Links a welding robot's shoulder and elbow, beside both. Datum: shoulder axis y, z toward elbow, mm.
- Shoulder output: Ø136, face y −64, ten M10 on Ø100, Ø8 dowel at (0, 34).
- Elbow output: z 760, Ø102, face y −78, eight M8 on Ø76 from 22.5°, Ø6 dowel 26 above.
- Screws enter from −y, grips 21 and 24, under Ø146 and Ø114 caps. Grease ports on both axes.
- Reducer cases reach y −58 and −72.
- Stops: M12 buffer at (−40, 111), seat y −50; a lug to stop elbow buffers 3–5° past 150° up and 85° down; level, they lie at (33, 82) and (103, 6) from the elbow, tips y −53.
- Gauge pins: Ø8 at (−72, 100), Ø6 at (−18, 664).
- Three cable clamps on the inner face, M4 pairs 68 apart; a guard 80 wide at z 370.
- From z 210 to 570, workpieces need x > 0.
- Peaks: 1,960 N·m bending, 1,950 N·m twist.
- 400 yearly.

Twist decides the section. I make the arm a closed box, about 77 × 58 mm at its middle with 8 mm walls. Shear at peak twist is 1,950,000 / (2 × 69 × 50 × 8) = 35 MPa. The same walls as an open channel would see over 500 MPa, so cables stay outside, on pads along the inner face.

Ductile iron is over twice as stiff as aluminium, which matters in so slim a link. Sand casting with one core gives the hollow. The core is carried through a window of about 32 × 40 mm, under the guard, and through a pocket near each end. Round those pockets the arm is solid.

The middle lies 64 mm behind the line of the axes, so its front face stays clear of the work. The hubs have floors of 21 and 24 mm under the screw heads, sunk so that flat caps cover them.

Stress gathers at the pockets; I estimate 230 MPa there at peak twist, still to be tested.

CAD program (CadQuery, mm):

```python
"""Lower arm."""

import math
import cadquery as cq

PITCH = {3: 0.5, 4: 0.7, 5: 0.8, 6: 1.0, 8: 1.25, 10: 1.5, 12: 1.75}
CLEARANCE = {3: 3.4, 4: 4.5, 5: 5.5, 6: 6.6, 8: 9, 10: 11, 12: 13.5}
LEAD = 0.5  # lead-in chamfer
DRAFT = 1.5

X, Y = cq.Vector(1, 0, 0), cq.Vector(0, 1, 0)


def spots(level, places):
    """The points (x, z) at a level on the y axis."""
    return [cq.Vector(x, level, z) for x, z in places]


def polar(radius, angle, at=(0, 0)):
    return at[0] + radius * math.cos(math.radians(angle)), at[1] + radius * math.sin(math.radians(angle))


def circle_of(count, pcd, start=0, at=(0, 0)):
    return [polar(pcd / 2, start + k * 360 / count, at) for k in range(count)]


def oblong(u0, u1, v0, v1, r):
    """A rectangle with round corners, as the circles of an outline."""
    return [(u0 + r, v0 + r, r), (u1 - r, v0 + r, r), (u1 - r, v1 - r, r), (u0 + r, v1 - r, r)]


def tapped_depth(d, length, grip):
    """The depth of thread for a screw that clamps a thickness."""
    return math.ceil(length - grip + 1.5 * PITCH[d])


ARM_LENGTH = 760
BUFFER_D = 22
BUFFER_THREAD = 12
BUFFER_STUD = 14

# coaxial cycloidal reducers
J2 = {"output_d": 136, "face": -64}
J3 = {"output_d": 102, "face": -78}
J2_STOP_RADIUS = 118
J2_STOP_ANGLE = 110
J2_STOP_SEAT = -50
J2_ZERO_AT, J3_ZERO_AT = (-72, 100), (-18, -96)
ARM_PARTING, ARM_WALL = -88, 8
ARM_ROWS = [(10, -80, 80, -96, -63, 6), (60, -86, 71, -100, -63, 6), (105, -97, 46, -107, -63, 6), (155, -101, 8, -115, -63, 6), (210, -102, -18, -120, -63, 6), (305, -102, -25, -121, -63, 6),
            (495, -103, -26, -121, -63, 6), (578, -99, -18, -121, -65, 6), (650, -82, 4, -119, -70, 6), (715, -63, 42, -115, -76, 6), (752, -58, 58, -113, -77, 6)]
ARM_ROOM = (176, 604)  # beyond these levels the arm is solid round its two pockets
ARM_MIDDLE = -64  # x of the straight part

# the ends of the lower arm; outer, floor and inner are y
LOW_HUB = {"z": 0, "d": 174, "outer": -99, "floor": -85, "inner": -60, "pocket": 120, "cap": 146}
TOP_HUB = {"z": ARM_LENGTH, "d": 132, "outer": -117, "floor": -102, "inner": -74, "pocket": 92, "cap": 114}
CAP_THICK = 4
LOW_POCKET = [(-68, 104, 16), (16, 96, 8), (-42, 128, 26), (-70, 124, 17)]
TOP_POCKET = [(-60, 646, 12), (-32, 640, 13), (0, 686, 8), (-50, 686, 8)]
LOW_POCKET_FLOOR, TOP_POCKET_FLOOR = -80, ARM_PARTING
CORE_NECKS = (oblong(-64, -36, -96, -81, 6), 140, ARM_ROOM[0] + 2), (oblong(-62, -34, -104, -89, 6), ARM_ROOM[1] - 2, 645)  # the core goes on into each pocket
CORE_WINDOW = oblong(ARM_MIDDLE - 16, ARM_MIDDLE + 16, 350, 390, 15)  # carries the core; under the arm guard, in an 8 mm wall between thicker corners
ARM_PADS = (270, 475)
ARM_LUG = [(-23, 653, 5), (-10, 653, 5), (-10, 675, 5), (-52, 688, 10)]  # meets an elbow buffer 3 to 5 degrees past each end of J3's range
ARM_LUG_TIP = -43
SADDLE_Z = 370
SADDLE_HALF = 40
SADDLE_PAD_Y = -116
SADDLE_THICK = 3
CLAMP_Z = (200, SADDLE_Z, 580)
CLAMP_Y = -62
CLAMP_THICK = 1.5
CLAMP_HALF = 40
CLAMP_HOLE = 34


def outline(workplane, circles, grow=0):
    """The closed line that runs anticlockwise round circles (u, v, r)."""
    circles = [(u, v, r + grow) for u, v, r in circles]
    normals = [math.degrees(math.atan2(b[1] - a[1], b[0] - a[0]) - math.acos((a[2] - b[2]) / math.dist(a[:2], b[:2]))) for a, b in zip(circles, circles[1:] + circles[:1])]
    u, v, r = circles[-1]
    line = workplane.moveTo(*polar(r, normals[-1], (u, v)))
    for (u, v, r), come, go in zip(circles, normals[-1:] + normals[:-1], normals):
        turn = (go - come) % 360
        line = line.lineTo(*polar(r, come, (u, v))).threePointArc(polar(r, come + turn / 2, (u, v)), polar(r, go, (u, v)))
    return line.close()


def slab(circles, start, end, draft=0):
    """An outline's circles, extruded along y from start to end; with draft it narrows toward the end."""
    base = outline(cq.Workplane("XZ", origin=(0, start, 0)), circles)
    if not draft:
        return base.extrude(start - end)
    less = abs(end - start) * math.tan(math.radians(draft))
    top = outline(cq.Workplane("XZ", origin=(0, end, 0)), circles, -less)
    return cq.Workplane(obj=cq.Solid.makeLoft([base.val(), top.val()], True))


def spun(points, at=(0, 0)):
    """A section of (diameter, level) points, revolved about a line along y."""
    section = cq.Workplane("YZ", origin=(at[0], 0, at[1])).polyline([(level, d / 2) for d, level in points]).close()
    return section.revolve(360, (0, 0, 0), (1, 0, 0))


def bore(d, start, end, at=(0, 0), lead=0):
    """A round seat from its mouth at start, with a lead-in if wanted."""
    step = math.copysign(lead, end - start)
    mouth = [(d + 2 * lead, start), (d, start + step)] if lead else [(d, start)]
    return spun([(0, start), *mouth, (d, end), (0, end)], at)


def drill(at, way, d, depth, kind="through"):
    """The cutters for like holes: their mouths, the way in, and size; threads are plain, at their major diameter.

    kind: through, reamed (through), tapped (port).
    """
    core = (round(d - PITCH[d], 1) if "tapped" in kind else d - 0.2 * ("reamed" in kind)) / 2
    thread = 11 if kind == "tapped port" else depth
    drill_depth = depth + {"tapped": 2 * PITCH.get(d, 0), "reamed": 1.5}.get(kind, 0)
    side = [(d / 2, 0), (d / 2, thread)]
    if drill_depth > thread:
        side += [(core, thread), (core, drill_depth)]
    tip = drill_depth + core * math.tan(math.radians(20)) * (kind in ("tapped", "reamed"))
    cutter = cq.Workplane("XZ").polyline([(0, 0), *side, (0, tip)]).close().revolve(360, (0, 0, 0), (0, 1, 0)).val()
    return cq.Workplane().newObject([cutter.moved(cq.Plane(origin=p, normal=way).location) for p in at])


def rounded_section(z, x0, x1, y0, y1, power):
    """A full, rounded section across Z: power is 2 for an ellipse, 6 nearly square. Both halves lean in from the parting, for draft."""
    x, half, edges = (x0 + x1) / 2, (x1 - x0) / 2, []
    for high in (y1 - ARM_PARTING, y0 - ARM_PARTING):
        lean = min(math.tan(math.radians(DRAFT)) * abs(high), 0.6 * half)
        turns = [k * math.pi / 400 for k in range(401)]
        rise = [abs(math.sin(t)) ** (2 / power) if 0 < k < 400 else 0 for k, t in enumerate(turns)]
        fine = [cq.Vector(x + (half - lean * r) * math.copysign(abs(math.cos(t)) ** (2 / power), math.cos(t)), ARM_PARTING + high * r, z) for t, r in zip(turns, rise)]
        run = [0]
        for a, b in zip(fine, fine[1:]):
            run.append(run[-1] + (b - a).Length)
        points = [fine[0]]
        for k in range(1, 16):
            s = run[-1] * k / 16
            i = sum(length <= s for length in run) - 1
            points.append(fine[i] + (fine[i + 1] - fine[i]) * ((s - run[i]) / (run[i + 1] - run[i])))
        points.append(fine[-1])
        ways = [cq.Vector(-lean, way * high, 0).normalized() * (run[-1] / 16) for way in (1, -1)]
        edges.append(cq.Edge.makeSpline(points, tangents=ways, parameters=list(range(17)), scale=False))
    return cq.Wire.assembleEdges(edges)


def eased(rows, count):
    """Rows at even steps, on curves that pass through the given ones and never overshoot them."""
    steps = [math.hypot(b[0] - a[0], max(abs(v - u) for u, v in zip(a[1:5], b[1:5]))) for a, b in zip(rows, rows[1:])]
    rates = [[(v - u) / h for u, v in zip(a, b)] for a, b, h in zip(rows, rows[1:], steps)]
    slopes = [rates[0], *([2 * p * q / (p + q) if p * q > 0 else 0 for p, q in zip(a, b)] for a, b in zip(rates, rates[1:])), rates[-1]]
    out = []
    for i in range(count):
        s, k = i * sum(steps) / (count - 1), 0
        while k < len(steps) - 1 and s > steps[k]:
            s, k = s - steps[k], k + 1
        t, h = s / steps[k], steps[k]
        out.append([(1 + 2 * t) * (1 - t) ** 2 * a + t * (1 - t) ** 2 * h * p + t * t * (3 - 2 * t) * b + t * t * (t - 1) * h * q for a, b, p, q in zip(rows[k], rows[k + 1], slopes[k], slopes[k + 1])])
    return out


def body(rows, wall=0, count=30):
    """A smooth solid through rows, widest at the parting; with wall, the room inside it."""
    near = [(rows[max(k - 1, 0)], rows[min(k + 1, len(rows) - 1)]) for k in range(len(rows))]
    rows = [(r[0], *(r[i] + wall * math.hypot(1, (b[i] - a[i]) / (b[0] - a[0])) * (1 if i % 2 else -1) for i in range(1, 5)), r[5]) for r, (a, b) in zip(rows, near)]
    return cq.Workplane(obj=cq.Solid.makeLoft([rounded_section(*r) for r in eased(rows, count)]))


def arm_outside():
    arm = body(ARM_ROWS)
    for hub in (LOW_HUB, TOP_HUB):
        d, outer, inner = hub["d"], hub["outer"], hub["inner"]
        arm = arm.union(spun([(0, outer), (hub["cap"] + 6, outer), (d - 7, outer + 3), (d - 1.5, outer + 8), (d, ARM_PARTING), (d - 2, inner), (0, inner)], (0, hub["z"])))
    for z in ARM_PADS:
        arm = arm.union(slab(oblong(ARM_MIDDLE - 35, ARM_MIDDLE + 36, z - 14, z + 14, 8), -104, -125, 3))
        arm = arm.union(slab(oblong(ARM_MIDDLE - 30, ARM_MIDDLE + 28, z - 8, z + 8, 7), -120, -129, 3))
    arm = arm.union(slab(oblong(ARM_MIDDLE - SADDLE_HALF, ARM_MIDDLE + SADDLE_HALF, SADDLE_Z - 52, SADDLE_Z + 52, 3), ARM_PARTING, SADDLE_PAD_Y))
    for z in CLAMP_Z:
        arm = arm.union(slab(oblong(ARM_MIDDLE - CLAMP_HALF - 1, ARM_MIDDLE + CLAMP_HALF + 1, z - 12, z + 12, 5), ARM_PARTING, CLAMP_Y, DRAFT))
    arm = arm.union(slab(ARM_LUG, -80, ARM_LUG_TIP, DRAFT))

    # boss for the J2 stop buffer, with a fillet at its foot
    x, z = polar(J2_STOP_RADIUS, J2_STOP_ANGLE)
    d = BUFFER_D + 10
    tip_d = d - 2 * (J2_STOP_SEAT + 80) * math.tan(math.radians(DRAFT))
    arm = arm.union(spun([(0, -80), (d, -80), (tip_d, J2_STOP_SEAT), (0, J2_STOP_SEAT)], (x, z)))
    return arm.edges(cq.selectors.BoxSelector((x - 18, -68, z - 18), (x + 18, -59, z + 18))).fillet(3)


def arm_room():
    low, high = ARM_ROOM
    room = body(ARM_ROWS, ARM_WALL).intersect(cq.Workplane(origin=(0, -75, (low + high) / 2)).box(300, 150, high - low))
    for circles, start, end in CORE_NECKS:
        room = room.union(outline(cq.Workplane("XY", origin=(0, 0, start)), circles).extrude(end - start))
    for opening, floor in ((LOW_POCKET, LOW_POCKET_FLOOR), (CORE_WINDOW, ARM_PARTING), (TOP_POCKET, TOP_POCKET_FLOOR)):
        room = room.union(slab(opening, floor, -150, DRAFT))
    return room


arm = arm_outside().cut(arm_room())
for hub, reducer in ((LOW_HUB, J2), (TOP_HUB, J3)):
    at = (0, hub["z"])
    arm = arm.cut(bore(hub["cap"] + 2, hub["outer"], hub["outer"] - 15, at))
    arm = arm.cut(bore(hub["pocket"], hub["outer"], hub["floor"], at))
    arm = arm.cut(bore(reducer["output_d"], hub["inner"], reducer["face"], at, LEAD))

# hub screws, cap screws, dowel and port of each hub
for hub, reducer, screw_d, screws, caps, dowel_d, dowel_length, dowel_at in (
    (LOW_HUB, J2, 10, circle_of(10, 100), circle_of(3, 132, 30), 8, 20, (0, 34)),
    (TOP_HUB, J3, 8, circle_of(8, 76, 22.5, (0, ARM_LENGTH)), circle_of(3, 102, 90, (0, ARM_LENGTH)), 6, 16, (0, ARM_LENGTH + 26)),
):
    thick = reducer["face"] - hub["floor"]
    arm = arm.cut(drill(spots(hub["floor"], screws), Y, CLEARANCE[screw_d], thick))
    arm = arm.cut(drill(spots(hub["outer"], caps), Y, 4, tapped_depth(4, 12, CAP_THICK), "tapped"))
    arm = arm.cut(drill(spots(reducer["face"], [dowel_at]), -Y, dowel_d, dowel_length / 2, "reamed"))
    arm = arm.cut(drill(spots(hub["floor"], [(0, hub["z"])]), Y, 8, thick, "tapped port"))

# clamp screws
clamps = [(x, z) for x in (ARM_MIDDLE - CLAMP_HOLE, ARM_MIDDLE + CLAMP_HOLE) for z in CLAMP_Z]
arm = arm.cut(drill(spots(CLAMP_Y, clamps), -Y, 4, tapped_depth(4, 8, CLAMP_THICK), "tapped"))

# J2 stop buffer
arm = arm.cut(drill(spots(J2_STOP_SEAT, [polar(J2_STOP_RADIUS, J2_STOP_ANGLE)]), -Y, BUFFER_THREAD, BUFFER_STUD + 3, "tapped"))

# zero pins of J2 and J3
arm = arm.cut(drill(spots(-63, [J2_ZERO_AT]), -Y, 8, -63 - LOW_POCKET_FLOOR, "reamed through"))
arm = arm.cut(drill(spots(ARM_LUG_TIP, [(J3_ZERO_AT[0], J3_ZERO_AT[1] + ARM_LENGTH)]), -Y, 6, ARM_LUG_TIP - TOP_POCKET_FLOOR, "reamed through"))

# arm guard screws, back and front
for side in (1, -1):
    mouths = [cq.Vector(ARM_MIDDLE - side * SADDLE_HALF, -106, SADDLE_Z + z) for z in (-38, 38)]
    arm = arm.cut(drill(mouths, X * side, 5, tapped_depth(5, 8, SADDLE_THICK), "tapped"))

result = arm
```
